An upright fin stands on the right wing of our aircraft, near the trailing edge where the wing is thin. Design what holds it inside the wing. Measure outboard from the centreline and aft from the nose tip.

The fin stands 224 mm out. A 10 mm rod runs up into it, leaning aft 42° from vertical, and crosses the wing's middle plane at 2,204. An M4 screw comes up through the lower skin at 2,262.

The gap between the skins is 37 mm at 2,056, 16 mm at 2,204 and 4 mm at 2,276. A root rib's face stands 111.5 mm out, and a cross web's face at 2,055.5. A moving flap begins 239 mm out.

At 25 m/s the fin takes 28 N sideways, centred 155 mm up: 4.3 N m. The skins alone can't carry that. 60 a year.

The side load must reach the rib and the cross web, so the part is a solid seat under the fin with webs running to both. Its top and bottom follow two curved, converging skins, and the rod's hole is oblique. Sintered PA12 makes all that in one piece.

The seat is 23 mm wide and runs from 2,184 to 2,276. The rod gets a 10.3 mm hole about 21 mm long on the slant. As the rod leans, it must bend with 4.3/cos 42° = 5.8 N m to hold the fin's 4.3 N m. That presses the nylon with roughly 8 MPa (6M/dL²), which it stands easily. A 4.5 mm hole takes the screw.

Three webs, each 4 mm thick, go inboard to the root rib, where a 3 mm wall joins them for gluing. A 3 mm wall runs forward to the cross web, with three 18 mm holes to lighten it. Everything fills the wing's depth, so the skins are bonded on as well and close the block into a box.

CAD program (build123d, mm):

```python
"""Right fin block."""

import math
from functools import cache
from build123d import *

SPAN = 2400
BOND = 0.12  # glue line
SLIP = 0.3
PLY = 3
M4_CLEAR = 4.5
ROD_D = 10
ROOT_X = 106.6
LE_CRANK, LE_SWEEP, LE_BLEND = (513, 1456), (61, 18.5), 70
TE_CRANK, TE_SWEEP, TE_BLEND = (590, 2155), (-22, -7.5), 60
TE_ROOT, TE_ROOT_BLEND = 215, 25  # inboard of this the trailing edge runs square
ROOT_HALF, TIP_HALF, TE_HALF = 48, 18, 1.1  # half thicknesses
FOIL_NOSE, FOIL_TAIL = 0.07, 2.8  # wing section
WING_SKIN = 0.9
RIB_X = (110, 279, 470, 702, 942)
PANEL_WEB_Y = 2054
FIN_X = 224
FIN_SCREW_Y = 2262
FIN_ROD_Y = 2204
FIN_ROD_LEAN = 42
FIN_BLOCK, FIN_BLOCK_END, FIN_WEBS, FIN_WEB = (212, 235), 2276, (2150, 2184, 2216), 4


def tan(degrees):
    return math.tan(math.radians(degrees))


def steps(first, last, count):
    return [first + (last - first) * k / count for k in range(count + 1)]


def spline(points):
    return Edge.make_spline([Vector(p) for p in points], parameters=list(range(len(points))))


def loop(*runs):
    """A closed outline of splines, joined by straight lines where their ends lie apart."""
    edges = []
    for run, following in zip(runs, (*runs[1:], runs[0])):
        edges.append(spline(run))
        if (Vector(run[-1]) - Vector(following[0])).length > 1e-6:
            edges.append(Edge.make_line(run[-1], following[0]))
    return Wire(edges)


def bend(distance, blend):
    """A ramp that starts at 0, rounded over the blend."""
    return blend * math.log1p(math.exp(distance / blend))


def leading_edge(x):
    inner, outer = map(tan, LE_SWEEP)
    return LE_CRANK[1] + outer * (x - LE_CRANK[0]) - (inner - outer) * bend(LE_CRANK[0] - x, LE_BLEND)


def trailing_edge(x):
    inner, outer = map(tan, TE_SWEEP)
    return TE_CRANK[1] + outer * (x - TE_CRANK[0]) - (inner - outer) * bend(TE_CRANK[0] - x, TE_BLEND) + inner * bend(TE_ROOT - x, TE_ROOT_BLEND)


def foil(t, half, tail=TE_HALF):
    """Half the thickness at the share t of the chord."""
    return tail * t + half * math.sqrt(1 - math.exp(-t / FOIL_NOSE)) * (1 - t ** FOIL_TAIL)


def wing_surface(x, t):
    half = TIP_HALF + (ROOT_HALF - TIP_HALF) * ((SPAN / 2 - x) / (SPAN / 2 - ROOT_X)) ** 1.3
    return Vector(x, leading_edge(x) + t * (trailing_edge(x) - leading_edge(x)), foil(t, half))


def wing_normal(x, t):
    return (wing_surface(x + 0.1, t) - wing_surface(x - 0.1, t)).cross(wing_surface(x, t + 1e-7) - wing_surface(x, t)).normalized()


def share(x, y):
    return (y - leading_edge(x)) / (trailing_edge(x) - leading_edge(x))


def wing_half(x, y, inset=0):
    """Height of the upper surface, or of one inset under it, aft of the nose."""
    return wing_surface(x, share(x, y)).Z - inset / wing_normal(x, share(x, y)).Z


def wing_seat(x, y, side=1, inset=0):
    """A place on the upper (1) or lower (-1) skin, z pointing out of it."""
    n = wing_normal(x, share(x, y))
    point = wing_surface(x, share(x, y)) - n * inset
    n = Vector(n.X, n.Y, side * n.Z)
    return Location(Plane((point.X, point.Y, side * point.Z), x_dir=Vector(0, 1, 0).cross(n), z_dir=n))


def wing_slab(xs, ys, top, bottom, frame=Location()):
    """A block, square in a frame on the chord plane, between two of the wing's surfaces. top, bottom: (side, inset)."""
    def run(x, side, inset):
        spots = [(frame * Pos(x, y)).position for y in steps(*ys, 6)]
        return [(x, y, side * wing_half(p.X, p.Y, inset)) for y, p in zip(steps(*ys, 6), spots)]
    return Solid.make_loft([loop(run(x, *top), run(x, *bottom)[::-1]) for x in steps(*xs, 4)])


def fin_seat():
    return wing_seat(FIN_X, FIN_SCREW_Y, -1)


ALONG_X = Rot(0, 90, 0)
FIN_ROD_PLACE = Pos(FIN_X, FIN_ROD_Y, 0) * Rot(-FIN_ROD_LEAN, 0, 0)
INSIDE = WING_SKIN + BOND
ON_BASE = (Align.CENTER, Align.CENTER, Align.MIN)
CUT = Mode.SUBTRACT


def rounds(places, d, low, high, mode=Mode.ADD):
    """Bosses or pins along z of each place."""
    with Locations(*(place * Pos(0, 0, low) for place in places)):
        Cylinder(d / 2, high - low, align=ON_BASE, mode=mode)


def holes(places, d, low, high):
    rounds(places, d, low, high, CUT)


def block(xs, ys, zs, mode=Mode.ADD, at=Location()):
    with Locations(at * Pos(xs[0], ys[0], zs[0])):
        Box(xs[1] - xs[0], ys[1] - ys[0], zs[1] - zs[0], align=Align.MIN, mode=mode)


def sides(half):
    return -half, half


@cache
def make_left_fin_block():
    """The fin's seat and the socket of its rod, with three webs to the root rib and one to the cross web."""
    root, front, (inner, outer) = RIB_X[0] + PLY / 2 + BOND, PANEL_WEB_Y + PLY / 2 + BOND, FIN_BLOCK
    with BuildPart() as part:
        add(wing_slab((root, outer), (front, FIN_BLOCK_END), (1, INSIDE), (-1, INSIDE)))
        block((0, outer - PLY), (0, FIN_WEBS[0]), sides(40), CUT)
        block((root + PLY, outer - PLY), (FIN_WEBS[0] + FIN_WEB, FIN_WEBS[1]), sides(40), CUT)
        block((root + PLY, inner), (FIN_WEBS[1] + FIN_WEB, FIN_WEBS[2]), sides(40), CUT)
        block((0, inner), (FIN_WEBS[2] + FIN_WEB, FIN_BLOCK_END + 1), sides(40), CUT)
        holes([Pos(outer, y) * ALONG_X for y in steps(front + 18, FIN_WEBS[0] - 16, 2)], 18, -PLY, 0)
        holes([fin_seat()], M4_CLEAR, -30, 2)
        holes([FIN_ROD_PLACE], ROD_D + SLIP, -30, 30)
    return part.part


left = make_left_fin_block()

with BuildPart() as part:
    add(left)
    mirror(about=Plane.YZ, mode=Mode.REPLACE)

result = part.part
```
